A pipette's volume is set by a threaded spindle, which needs a nut that travels with the plunger but never turns. Heights are from the underside of a ledge in the handle.
- Spindle: M5 × 0.5, stainless; one turn is 10 µL. The first 1.5 mm above its lower shoulder is a relief without thread.
- Its lower shoulder must meet the nut 5 mm below the ledge, at 300 µL. The hub's face on the spindle is 21.75 mm above that shoulder and must stop on the nut after 27.5 turns.
- The ledge is 1.8 mm thick with an 8 mm hole. Springs press the nut up against it with 7.2 N.
- The bore below is 17.5 mm across at the ledge, with four ribs at 90°, up to 2.1 mm wide and reaching in to 6.75 mm radius.
- The nut moves 18 mm down. A spring ring with a 9.2 mm bore lies 22.7 mm below the ledge.
- Play in turning: under 0.1 µL; 20,000 a year.

The spindle's two stops fix the nut's length: 21.75 − 27.5 × 0.5 = 8 mm. That also gives the fine thread sixteen turns of engagement, but thirteen at 300 µL, where the spindle's 1.5 mm relief lies inside the nut.

I mould it in acetal, which runs on stainless steel with little friction. A 0.5 mm pitch is too fine to rely on in the mould, so the hole is cored and then tapped.

A flange 17.2 mm across and 2.5 mm thick bears on the ledge. The threaded barrel is only 7.5 mm across, so 3 mm of it stands up through the ledge's hole. The other end hangs 5 mm below the ledge and dips into the spring ring's bore at full travel without touching it.

Four slots in the flange, 2.3 mm wide, run on the ribs. At the ledge, where the volume is set, the play is 0.2 mm at about 8 mm radius. That is 1.4°, or 0.04 µL at 36° per µL. The slots reach in to 6.5 mm radius and so clear the deepest ribs.

The part in FreeCAD (millimetres):

```python
"""Volume nut. Its lower end is at z = 0 and the ledge's underside at z = 5; LEDGE_Z and NUT_Z count from the handle's foot."""

import FreeCAD as App
import Part
from FreeCAD import Vector

LEDGE_Z = 79.5
SPINDLE_D = 5
NUT_Z = 74.5
NUT_H = 8
BACKING_R = 7


def turned(*points):
    """Revolves (radius, z) corners about Z."""
    corners = [Vector(r, 0, z) for r, z in points]
    section = Part.Face(Part.makePolygon(corners + corners[:1]))
    return section.revolve(Vector(0, 0, 0), Vector(0, 0, 1), 360)


hole = SPINDLE_D

face = LEDGE_Z - NUT_Z
nut = turned((hole / 2, 0), (3.7, 0), (3.75, face - 2.5), (8.6, face - 2.5), (8.6, face), (3.75, face), (3.7, NUT_H), (hole / 2, NUT_H))
notch = Part.makeBox(3, 2.3, NUT_H, Vector(BACKING_R + 1 - 3 / 2, -2.3 / 2, 0))
for angle in (0, 90, 180, 270):
    nut = nut.cut(notch.rotated(Vector(0, 0, 0), Vector(0, 0, 1), angle))

result = nut.rotated(Vector(0, 0, 0), Vector(0, 0, 1), 45)
Part.show(result)
```
